A plough's push frame swings on two 16 mm pins, and this part is the bearing housing in each of its arms. The arm is a 40 mm square steel tube with a 25 mm cross hole. The pin is held in a fork with 54 mm between its cheeks. Two plastic bushes, 18 mm outside and 16 mm long with a 1 mm thick, 24 mm flange, go in from the ends and run against the cheeks. A kerb struck at mid-blade loads each pivot with about 5 kN. The frame swings some 40° in slush and salt. Make 400 a year.

Thin tube walls can't hold bushes, so a turned sleeve passes right through the arm and is welded on both sides. S235 welds well to the arm.

The length is 50 mm. With two 1 mm flanges that makes 52 mm in the 54 mm fork, leaving 2 mm of play for weld distortion and paint. It also stands 5 mm proud of the tube on each side, which gives room for the weld fillet.

The outside is 24.8 mm, a slip fit in the 25 mm hole. The 18 mm bore leaves a 3.4 mm wall. It is reamed after welding, because the heat pulls it out of round, and it is masked from paint. At 5 kN the bushes carry 5,000 / (2 × 16 × 16) = 10 MPa.

CAD program (CadQuery, mm):

```python
"""Pivot boss."""

import cadquery as cq

BOSS_D = 25
BOSS_PLAY = 0.2
BOSS_L = 50
BUSH_D = 18
outside = BOSS_D - BOSS_PLAY
bore = BUSH_D
length = BOSS_L
edge = 0.5

ring = (
    cq.Workplane("XY")
    .circle(outside / 2)
    .circle(bore / 2)
    .extrude(length)
    .edges("%CIRCLE")
    .chamfer(edge)
)

result = ring
```
